When a shelf in a vacuum drying chamber is drawn out 200 mm, only 117 mm of it stays on its rails and its 100 N load hangs 44 mm ahead of them, so something on each side wall must hold the tail down with 100 × 44 ÷ 117 ÷ 2 = 19 N. Measured from the wall and from the top of the shelf's sheet, the shelf's rim is 1.9 mm thick, stands 1.5 mm off the wall and rises 16 mm; the rails start 53 mm behind the chamber's mouth and run back 288 mm, and stop pins 2.1 mm long under the shelf must lift over the rails' ears when it is taken out. The chamber is 415 mm wide and takes trays of 360 mm, its walls reach 265 °C in water vapour and are wiped after each batch, and two shelves for 600 ovens need 2400 pieces a year.

A plain angle over the rim does this: 12 × 12 mm, 288 mm long, laser-cut and folded from 1.52 mm sheet. It is 304, to be welded to the chamber wall, then polished and passivated against vapour.

The ledge is set 3 mm above the rim. The stop pins need 2.1 mm of lift to clear the rails' ears, so the shelf still comes out by hand. The price is a small tilt when drawn, 3 ÷ 117, or 1.5°.

The leg on the wall points up. Pointing down, its 1.52 mm would fill the 1.5 mm beside the rim and the shelf would jam. The ledge reaches past the rim even with the shelf pushed to the far wall, and leaves 415 − 24 = 391 mm between guides for the 360 mm trays.

The angle is as long as the rail, so the tail of the drawn shelf still lies under it. Its two ends are alike, so one piece serves both walls.

The model, in build123d:

```python
"""Shelf guide. The chamber's wall is at x = -6, and y runs along the rail from its middle.
z = 0 is the underside of the ledge, 19 mm above the top of the shelf's sheet; the leg on the wall points up."""

from build123d import *

T_CABINET = 1.52
CORNER_GAP, PUNCH_ROOM = 0.25, 70
RAIL_LENGTH = 288
GUIDE_LEG = 12
CUT = Mode.SUBTRACT


def block(x0, x1, y0, y1, z0, z1, mode=Mode.ADD):
    with Locations(((x0 + x1) / 2, (y0 + y1) / 2, (z0 + z1) / 2)):
        Box(abs(x1 - x0), abs(y1 - y0), abs(z1 - z0), mode=mode)


def prism(points, start, end, plane=Plane.XY, mode=Mode.ADD, radius=0):
    with BuildSketch(plane.offset(start)) as outline:
        Polygon(*points, align=None)
        if radius:
            fillet(outline.vertices(), radius)
    extrude(outline.sketch, end - start, dir=plane.z_dir, mode=mode)


def flange(start, end, out, up, height, t, radius=None, ears=(0, 0), mitres=(False, False)):
    """A square fold. start and end lie on its outside corner; the sheet arrives along out and leaves along up.
    ears lengthen the flat past the bend to close a corner; mitres cut it back at 45 degrees."""
    start, end, out, up = Vector(start), Vector(end), Vector(out), Vector(up)
    outer, along, length = (radius or t) + t, (end - start).normalized(), (end - start).length
    with BuildSketch(Plane(start + (up - out) * outer, out, up.cross(out))) as bend:
        Circle(outer)
        Circle(outer - t, mode=CUT)
        Rectangle(2 * outer, 2 * outer, align=Align.MIN, mode=Mode.INTERSECT)
    extrude(bend.sketch, length, dir=along)
    flat, face = height - outer, Plane(start + up * outer, along, along.cross(up))
    outline = [(-ears[0], 0), (length + ears[1], 0), (length + ears[1] - flat * mitres[1], flat), (flat * mitres[0] - ears[0], flat)]
    prism(outline, 0, -t * face.z_dir.dot(out), face)


def pan(width, height, t, folds, way=-1, radius=None, closed=False, lips=(0, 0, 0, 0), trims=((0, 0),) * 4):
    """A sheet with its outer face on z = 0, folded toward way at its left, right, lower and upper edge.
    lips are returns on the folds, the left and right one short to let the punch in; trims shorten a fold at its two ends."""
    outer = (radius or t) + t
    x0, x1, y0, y1 = (side * (size / 2 - outer * bool(fold)) for side, size, fold in zip((-1, 1, -1, 1), (width, width, height, height), folds))
    block(x0, x1, y0, y1, 0, way * t)
    sides = [(Vector(x, y0), Vector(x, y1), Vector(x, 0).normalized()) for x in (-width / 2, width / 2)]
    sides += [(Vector(x0, y), Vector(x1, y), Vector(0, y).normalized()) for y in (-height / 2, height / 2)]
    up = Vector(0, 0, way)
    for k, ((start, end, out), fold, lip, trim) in enumerate(zip(sides, folds, lips, trims)):
        along = (end - start).normalized()
        ear = closed * (outer if k < 2 else outer - t - CORNER_GAP)
        if fold:
            flange(start + along * trim[0], end - along * trim[1], out, up, fold - outer * bool(lip), t, radius, (ear, ear))
        if lip:
            short = PUNCH_ROOM * (k < 2)
            flange(start + up * fold + along * short, end + up * fold - along * short, up, -out, lip, t, radius)
            for side in (-1, 1) if short else ():  # beside a short lip the fold runs straight on to its full height
                block(start.X, start.X - out.X * t, side * (y1 + ear), side * (y1 - short + t), way * (fold - outer), way * fold)


with BuildPart() as guide:
    pan(GUIDE_LEG, RAIL_LENGTH, T_CABINET, (GUIDE_LEG, 0, 0, 0), 1)

result = guide.part
```
